- A survey drone of 75 kg lands on two sprung front legs. Each leg needs an end that spreads its load on grass and gravel.
- The leg is a flat aluminium bar 10 mm thick. It is 22 mm wide at its end and widens by 23 mm over 285 mm going up.
- It comes down and outward at 48° to the ground. From the ground, the middle of its square-cut end is 15 mm up.
- Load: 1,130 N upward at touchdown. The legs spread a little as they spring.
- Wet grass, grit, -30 to +40 °C.
- The bar has no holes near its end and may not be drilled.
- Quantity: 80 a year, the same piece left and right.

With no holes allowed in the bar, the foot is a boot that is glued over its end. The pocket is tapered like the bar, with 0.15 mm for glue on each face, and takes in the last 19 mm. Its walls are about 3 to 4 mm, and the bar's end bears on a closed bottom. Along the leg the load is 1,130 × sin 48° = 840 N on 220 mm², or 3.8 MPa, which is easy for PA12.

Below the boot is an oval pad, 52 mm along the flight direction, 34 mm across and 8 mm thick. Its edges are rounded by 3 mm, so it slides over grass when the legs spread. The flat that remains is about 1,010 mm², so the ground sees 1.1 MPa. A cone between pad and boot carries the load down.

The slanting, tapered pocket in a rounded body would need a complicated mould. Powder printing makes it in one piece without supports.

CAD program (CadQuery, mm):

```python
"""Foot."""

import cadquery as cq

BOND = 0.1  # glue line
FLOOR_Z = 253
BOW, BOW_TIP, BOW_R, BOW_KNEE, BOW_ANGLE, BOW_LEG = (45, 10), 22, 60, 77, 48, 285  # the bar: width at its root and thickness, width at its end; its bend's inner radius, start from the aircraft's middle and angle; length of the straight leg
FOOT_Y, FOOT = 320, [(0, 17, 26), (8, 13, 22), (16, 9, 14)]  # z, half width, half length
LEG = cq.Location((0, BOW_KNEE, FLOOR_Z - BOW[1] - BOW_R), (1, 0, 0), -BOW_ANGLE) * cq.Location((0, 0, BOW_R))  # the right leg's root, on its underside; y runs down the leg


def leg_outline(grow=0.0):
    return [(hand * (wide / 2 + grow), y) for hand, wide, y in ((1, BOW[0], 0), (1, BOW_TIP, BOW_LEG + grow), (-1, BOW_TIP, BOW_LEG + grow), (-1, BOW[0], 0))]


ON_FOOT = cq.Location((0, FOOT_Y, 0), (0, 0, 1), 90)

leg = ON_FOOT.inverse * LEG

foot = cq.Workplane("XY").ellipse(*FOOT[0][1:]).extrude(FOOT[1][0]).faces("|Z").edges().fillet(3)

upper = (
    cq.Workplane("XY", origin=(0, 0, FOOT[1][0]))
    .ellipse(*FOOT[1][1:])
    .workplane(offset=FOOT[2][0] - FOOT[1][0])
    .ellipse(*FOOT[2][1:])
    .loft()
)

socket = (
    cq.Workplane(cq.Plane(leg * cq.Location((0, BOW_LEG + 3, BOW[1] / 2), (1, 0, 0), 90)))
    .placeSketch(cq.Sketch().rect(BOW_TIP + 8, BOW[1] + 6).vertices().fillet(4))
    .extrude(22)
)

slot = (
    cq.Workplane(cq.Plane(leg))
    .workplane(offset=-1.5 * BOND)
    .polyline(leg_outline(1.5 * BOND))
    .close()
    .extrude(BOW[1] + 3 * BOND)
)

result = foot.union(upper).union(socket).cut(slot)
```
